The reversing switch of a battery toy needs a cover that also carries its four fixed contacts. Datum: the lever's pivot, on the cover's inner face.

- The switch body is 33 × 19 mm. It has 1.5 mm holes at (±13.8, 6.6), and pilot holes at (±13.7, 0) for 2.2 × 6 mm tapping screws with 4.2 mm heads. The body is 5.8 mm deep.
- The lever turns on a 4.8 mm post.
- Contacts are 0.3 mm sheet and come in two pairs, each pair turned half a turn. Motor contacts lie between radii 2.8 and 5.0; supply contacts lie outside radius 5.8, as far as x 7.6.
- Their solder tabs, 2.2 × 0.3 mm, leave outward at (0, 4.55) and (8.35, −2.3), and half a turn round. Both edges of each tab are staked against the cover's outer face, which keeps the contact from dropping out.
- Spring wipers sweep the contacts. While they press on a contact, they must not rub on the cover.

Yearly need: 20,000.

The cover must insulate, locate four contacts and carry a bearing hole, so it is one ABS moulding, 1.6 mm thick.

Each contact lies in a bed of its own outline, with 0.05 mm of play. The beds are only 0.15 mm deep, so the 0.3 mm sheet stands 0.15 mm proud and holds the wipers off the cover there. The tabs pass through slits of 2.25 × 0.35 mm, with a relief at each root for the tab's bend.

Two pegs, 1.4 mm thick and 1.5 mm long, line the cover up with the body before the screws go in. A 5 mm hole carries the lever's post. The screw heads sit in 0.7 mm recesses. That leaves 0.9 mm under each head and lets a 6 mm screw reach 5.1 mm into the 5.8 mm body.

Pegs and beds are on the same side, so one half of the mould forms them all. A band of shallow grooves crosses the outside.

The part in build123d (millimetres):

```python
"""Switch lid."""

from build123d import *

DRAFT = 0.6
SWITCH_W = 33
SWITCH_H = 19
LID_T = 1.6
SWITCH_R = 0.8
SWITCH_SCREW_X = 13.7
SWITCH_SEAT = 0.7
SWITCH_BORE = 5
RIB_BAND_Y, RIB_PITCH, RIB_COUNT, GROOVE_W, GROOVE_DEEP = -0.7, 1, 8, 0.6, 0.25
LID_PEG, LID_PEG_D = (13.8, 6.6), 1.4
WIPER_R = 5.4
WIPER_SLIT = 0.8
CONTACT_T = 0.3
CONTACT_R = 0.3
TAB_W = 2.2
CONTACT_PROUD = 0.15
MOTOR_PAD, MOTOR_PAD_HUB, MOTOR_TAB_Y = (-5, 5, 1.5, 3.8), 2.8, 4.1
SUPPLY_PAD, SUPPLY_TAB = (5, 7.6, -4, 4), (7.9, -2.3)
PAD_R = (WIPER_R - WIPER_SLIT / 2, WIPER_R + WIPER_SLIT / 2)  # the gap between the pads runs under the wiper's slit
TAB_PLAY = 0.05


def oblong(x0, x1, y0, y1, radius=0):
    """A rectangle by its sides."""
    with BuildSketch() as outline:
        with Locations(((x0 + x1) / 2, (y0 + y1) / 2)):
            Rectangle(abs(x1 - x0), abs(y1 - y0))
        if radius:
            fillet(outline.vertices(), radius)
    return outline.sketch


def disc(at, d):
    with BuildSketch() as outline:
        with Locations(at):
            Circle(d / 2)
    return outline.sketch


def prism(sketch, z0, z1, taper=DRAFT, edge=0):
    """The sketch at z0, drawn toward z1 with draft; edge rounds its far end."""
    with BuildPart() as block:
        extrude(sketch, amount=abs(z1 - z0), dir=(0, 0, 1), taper=taper)
        if edge:
            fillet(block.faces().sort_by(Axis.Z)[-1].edges(), edge)
    shape = block.part if z1 > z0 else block.part.mirror(Plane.XY)
    return shape.moved(Location((0, 0, z0)))


def switch_outline():
    return oblong(-SWITCH_W / 2, SWITCH_W / 2, -SWITCH_H / 2, SWITCH_H / 2, SWITCH_R)


def grown(sides, play):
    return [at + way * play for at, way in zip(sides, (-1, 1, -1, 1))]


def motor_pad(play=0):
    with BuildSketch() as pad:
        add(oblong(*grown(MOTOR_PAD, play)))
        Circle(PAD_R[0] + play, mode=Mode.INTERSECT)
        Circle(MOTOR_PAD_HUB - play, mode=Mode.SUBTRACT)
        add(oblong(-TAB_W / 2 - play, TAB_W / 2 + play, MOTOR_PAD[3] - 0.5, MOTOR_TAB_Y))
    return pad.sketch


def supply_pad(play=0):
    with BuildSketch() as pad:
        add(oblong(*grown(SUPPLY_PAD, play), 0.3))
        Circle(PAD_R[1] - play, mode=Mode.SUBTRACT)
        add(oblong(SUPPLY_PAD[1] - 0.5, SUPPLY_TAB[0], SUPPLY_TAB[1] - TAB_W / 2 - play, SUPPLY_TAB[1] + TAB_W / 2 + play))
    return pad.sketch


MOTOR_TAB_ROOT, SUPPLY_TAB_ROOT = Location((0, MOTOR_TAB_Y), 90), Location(SUPPLY_TAB, 0)

with BuildPart() as lid:
    add(prism(switch_outline(), 0, LID_T, edge=0.4))
    with BuildSketch(Plane.YZ):  # ribbed band
        with Locations((RIB_BAND_Y, LID_T)):
            with GridLocations(RIB_PITCH, 0, RIB_COUNT, 1):
                Polygon((-GROOVE_W / 2, 0), (0, -GROOVE_DEEP), (GROOVE_W / 2, 0), (0, GROOVE_DEEP))
    extrude(amount=SWITCH_W, both=True, mode=Mode.SUBTRACT)
    with BuildSketch():  # beds for the contacts
        with PolarLocations(0, 2):
            add(motor_pad(TAB_PLAY))
            add(supply_pad(TAB_PLAY))
    extrude(amount=CONTACT_T - CONTACT_PROUD, mode=Mode.SUBTRACT)
    relief, slit = (0.3, 1, TAB_W + 0.2, CONTACT_T + CONTACT_R - CONTACT_PROUD), (CONTACT_R + CONTACT_T / 2, CONTACT_T + TAB_PLAY, TAB_W + TAB_PLAY, LID_T)
    for out, length, width, deep in (relief, slit):
        with BuildSketch():
            with PolarLocations(0, 2):
                with Locations(MOTOR_TAB_ROOT, SUPPLY_TAB_ROOT):
                    with Locations((out, 0)):
                        Rectangle(length, width)
        extrude(amount=deep, mode=Mode.SUBTRACT)
    Hole(SWITCH_BORE / 2)
    with Locations((-SWITCH_SCREW_X, 0, LID_T), (SWITCH_SCREW_X, 0, LID_T)):
        CounterBoreHole(1.2, 2.2, SWITCH_SEAT)
    for hand in (-1, 1):
        add(prism(disc((hand * LID_PEG[0], LID_PEG[1]), LID_PEG_D), 0, -1.5, taper=0, edge=0.3))

result = lid.part
```
